A folding drone arm is locked by a hand lever that lies along the arm when shut. Design the piece that keeps the lever's tail from lifting in vibration, yet lets a thumb free it.

Measure from the arm's flat spine, which is 8.8 mm wide here, stands 2.7 mm proud of the round arm at its edges and has an M3 thread in its middle. The shut lever is 20 mm wide, with its inner edge 7.2 mm and its outer edge 18.2 mm above the spine. A proximity switch, 8 wide, 16 long and 4.7 high, is held by the same M3 screw and must sit 0.5 mm under the lever. It lies across the arm, and reaches 10 mm to one side of the screw and 6 mm to the other. The lever rests past its dead centre, so it does not push outward. Expect dust, spray and daily use, and 80,000 pieces a year.

The piece has to spring thousands of times and shrug off spray, so it is moulded in acetal, drawn along the arm so that one pull forms its whole profile; a slide makes the screw's hole.

The floor is 2 mm thick, because 7.2 less the 4.7 mm switch and the 0.5 mm gap leaves exactly that. Two lips reach 2 mm down beside the spine and stop the catch turning on its single screw.

One side is a stiff 2.5 mm guide. The other is a springy leg, 1.6 mm thick and 12 mm wide, with a 1.2 mm barb 0.3 mm above the lever. The barb is square underneath, so the lever cannot cam it open, and sloped on top, so the lever snaps in.

Pushing the barb clear bends 16.5 mm of leg by 1.2 mm: a strain of 1.5 × 1.6 × 1.2 / 16.5² = 1.1 per cent, for about 9 N at the barb. The leg flares outward at its tip for the thumb, which pushes 8 mm higher and so needs only 9 × 2 × 16.5 / (3 × 24.5 − 16.5) = 5 N, or less as the floor bends too.

The model, in CadQuery:

```python
"""Lock catch. The shut handle lies between a stiff guide and a springy leg, whose square barb the thumb must push aside."""

from math import radians, sin, tan
import cadquery as cq

SIDES = (-1, 1)  # both ways from the parting face
WALL = 2.5
CLEAR = {3: 3.4, 3.5: 3.9, 4: 4.5, 5: 5.5}  # ISO 273 medium
SEAT_L = 26
LOCK_Y = -36
SHORT_PIN = 20
HANDLE_BACK = 7
SPINE_Y, SPINE_W, SPINE_DRAFT, CATCH_X, CATCH_W, CATCH_T, CATCH_FLOOR, CATCH_BARB = -25.6, 10.4, 0.6, 102, 12, 1.6, 2, 1.2
CATCH_Y = SPINE_Y + (CATCH_X - SEAT_L) * sin(radians(SPINE_DRAFT))  # on the arm's spine


def outline(corners, inset=0):
    """The corners of a counterclockwise polygon, drawn smaller by inset."""
    old = [cq.Vector(*c) for c in corners]
    inward = [cq.Vector(0, 0, 1).cross(b - a).normalized() for a, b in zip(old, old[1:] + old[:1])]
    return [c + (inward[k - 1] + inward[k]) * (inset / (1 + inward[k - 1].dot(inward[k]))) for k, c in enumerate(old)]


def parted(corners, half, draft, on):
    """Extrudes an outline so far to both sides of its parting face, with draft."""
    low, high = [
        cq.Workplane(on)
        .polyline(outline(corners)).close()
        .workplane(offset=k * half)
        .polyline(outline(corners, half * tan(radians(draft)))).close()
        .loft(ruled=True)
        for k in SIDES
    ]
    return low.union(high)


CATCH_HALF = SHORT_PIN / 2 + 0.1
CATCH_TOP = CATCH_Y - LOCK_Y + HANDLE_BACK + 0.3  # the barb's underside

y, leg, z, spine = CATCH_HALF, CATCH_HALF + CATCH_T, CATCH_TOP, SPINE_W / 2 - 0.6
section = [(spine, 0), (spine, -2), (spine + 2, -2), (spine + 2, 0), (leg, 0), (leg, z + 3), (leg + 3, z + 8), (y + 3, z + 8.6), (y, z + 3.6), (y - CATCH_BARB, z + 0.8), (y - CATCH_BARB, z), (y, z),
           (y, CATCH_FLOOR + 0.8), (y - 0.8, CATCH_FLOOR), (-y, CATCH_FLOOR), (-y, z - 4), (-y - 1.4, z), (-y - WALL, z), (-y - WALL, 0), (-spine - 2, 0), (-spine - 2, -2), (-spine, -2), (-spine, 0)]
catch = parted(section, CATCH_W / 2, 0.6, "YZ")
screw_hole = cq.Workplane("XY", origin=(0, 0, -1)).circle(CLEAR[3] / 2).extrude(CATCH_FLOOR + 2)

result = catch.cut(screw_hole)
```
